This is the floor of a 10 kg benchtop robot, which is lifted by its edge. From the middle of the housing's front (x right, y back, mm), parts standing on it have M4 threads at x −88.5, 33.5, 130.5 (y 238, 250), x −71.5, 3.5, 128.5 (y 204) and x −56.5, −2.5 (y 237, 265); from above come M4 motor screws at x −154, −101 (y 249) and M3 pillars at x 66, 159 (y 71.5, 176.5) and 159, 124. Feet with 6 mm M5 studs go at ±148, 24 and ±110, 250; the housing's M3 screws at −125, 14; −150, 168; 5, 14; 5, 168; 156, 48 may lie 0.7 out; inside, it is 332 wide from y 4 to 269, with a bay 85 wide about x −29.5 to y 334; the tower applies 2.6 N m; 400 yearly.

The parts inside all stand on one flat face, so a single plate does the job. I take S235 steel, 6.35 mm thick and laser-cut. It weighs about 4.5 kg, which keeps the robot's weight low. The thickness also gives at least eight turns of M4 thread and seven of M5, so feet, motor and pillars need no nuts.

The outline follows the housing's inside with 1.5 mm of air and runs back into the bay as a tongue 82 mm wide. The two inner corners where the tongue begins have a radius of only 1.5 mm, which keeps the 1.5 mm of air to the housing's sharp corners too. The 4 mm of the other corners would leave less than 0.5 mm there, and a casting 0.7 mm out would touch. The thirteen M4 screws for the standing parts come from below and are countersunk, so their heads lie flush. The housing's five holes are 4.6 mm for M3 screws, which leaves 0.8 mm each way for the scatter of the casting; washers bridge them.

Threaded holes are drilled rather than laser-cut. The lower rim has a 0.5 mm chamfer because hands lift there, and the plate is zinc plated against spills.

The model, in build123d:

```python
"""Chassis."""

from build123d import *

WIDTH = 340
WALL = 4
BACK_Y = 273
HUMP_Y = 338
TOWER_X = -29.5
TOWER_W = 93
FOOT_H, CHASSIS_T = 10, 6.35
FLOOR = FOOT_H + CHASSIS_T
POST_X = (-88.5, 33.5, 130.5)
POST_Y = (232, 267)
SHELL_CLEAR = 4.6
SPINE_Y = (232, 242)
HEEL_L = 30
MOUNT_H = 32.7
X_RAIL_Y = 204
X_MOTOR_X = -127.5
X_MOTOR_Y = 233
X_AXIS_Z = FLOOR + MOUNT_H
BEVEL = 0.5
BOARD, BOARD_AT, STANDOFF = (105, 115, 1.6), (112.5, 124), 12
CLEAR = {2: 2.4, 3: 3.4, 4: 4.5}
SUNK = {3: 6.72, 4: 8.96}
DOWN = (0, 0, -1)
AFT = (0, 1, 0)
BOTH, CUT = (-1, 1), Mode.SUBTRACT
BELOW = (Align.CENTER, Align.CENTER, Align.MAX)


def facing(way, *points):
    """Places at the points, each with its z along the way."""
    return [Plane(point, z_dir=way).location for point in points]


def lifted(places, height):
    return [place * Pos(0, 0, height) for place in places]


def within(frames, places):
    return [frame * place for frame in frames for place in places]


def about(middle, size):
    return middle - size / 2, middle + size / 2


TOWER = Pos(TOWER_X, 0, 0)
X_MOTOR = Pos(X_MOTOR_X, X_MOTOR_Y, X_AXIS_Z) * Rot(90, 0, 0)
POSTS = [Pos(x, 0, 0) for x in POST_X]
MAIN_BOARD = Pos(*BOARD_AT, FLOOR + STANDOFF)
FEET = facing(DOWN, *[(side * x, y, FOOT_H) for x, y in ((148, 24), (110, 250)) for side in BOTH])
SHELL_HOLES = facing(DOWN, *[(x, y, FLOOR) for x, y in ((-125, 14), (-150, 168), (5, 14), (5, 168), (156, 48))])
POST_HOLES = facing(DOWN, (0, POST_Y[0] + 6, FLOOR), (0, POST_Y[0] + 18, FLOOR))
BEAM_HOLES = facing(DOWN, *[(x, X_RAIL_Y, FLOOR) for x in (-71.5, 3.5, 128.5)])
SPINE_HOLES = facing(DOWN, *[(side * 27, sum(SPINE_Y) / 2, FLOOR) for side in BOTH])
HEEL_HOLES = facing(DOWN, *[(side * 27, SPINE_Y[1] + HEEL_L - 7, FLOOR) for side in BOTH])
FRAME_HOLES = within(POSTS, POST_HOLES) + BEAM_HOLES + within([TOWER], SPINE_HOLES + HEEL_HOLES)
MOUNT_HOLES = facing(AFT, *[(side * 26.5, -MOUNT_H, -16) for side in BOTH])
BOARD_HOLES = [Pos(i * (BOARD[0] / 2 - 6), j * (BOARD[1] / 2 - 5), 0) for i in BOTH for j in BOTH] + [Pos(BOARD[0] / 2 - 6, 0, 0)]


def outline(*corners):
    """A face through corners (u, v) or (u, v, radius)."""
    with BuildSketch(mode=Mode.PRIVATE) as sketch:
        points = [corner[:2] for corner in corners]
        clockwise = Face(Wire.make_polygon(points)).normal_at().Z < 0
        Polygon(points[::-1] if clockwise else points, align=None)
        for u, v, radius in (corner for corner in corners if len(corner) == 3):
            fillet(sketch.vertices().sort_by_distance((u, v, 0))[0], radius)
    return sketch.sketch


def prism(face, span, plane=Plane.XY, taper=0, mode=Mode.ADD):
    return extrude(plane.offset(span[0]) * face, span[1] - span[0], taper=taper, mode=mode)


def drilled(places, d, depth):
    with Locations(*places):
        Cylinder(d / 2, depth, align=BELOW, mode=CUT)


def coned(places, d, small, depth):
    with Locations(*places):
        Cone(small / 2, d / 2, depth, align=BELOW, mode=CUT)


def countersunk(places, d, depth):
    """Clearance holes for ISO 10642 screws."""
    drilled(places, CLEAR[d], depth)
    coned(places, SUNK[d], d, (SUNK[d] - d) / 2)


def rim(shape, axis=Axis.Z, end=-1):
    return shape.edges().group_by(axis)[end]


def chassis_face():
    inset = WALL + 1.5
    side, back, (left, right) = WIDTH / 2 - inset, BACK_Y - inset, about(TOWER_X, TOWER_W - 2 * inset)
    corners = (-side, inset), (side, inset), (side, back), (right, back), (right, HUMP_Y - inset), (left, HUMP_Y - inset), (left, back), (-side, back)
    inner = (right, back), (left, back)  # a larger radius would come too near the housing's sharp corners
    return outline(*[(*corner, 1.5 if corner in inner else 4) for corner in corners])


with BuildPart() as chassis:
    prism(chassis_face(), (FOOT_H, FLOOR))
    chamfer(rim(chassis, end=0), BEVEL)  # the unit is lifted by this edge
    countersunk(lifted(FRAME_HOLES, CHASSIS_T), 4, CHASSIS_T)
    drilled(lifted(SHELL_HOLES, CHASSIS_T), SHELL_CLEAR, CHASSIS_T)  # oversize, for the casting's scatter
    drilled(FEET, 5, CHASSIS_T)
    drilled(within([X_MOTOR], MOUNT_HOLES), 4, CHASSIS_T)
    drilled(within([MAIN_BOARD], lifted(BOARD_HOLES, -STANDOFF)), 3, CHASSIS_T)

result = chassis.part
```
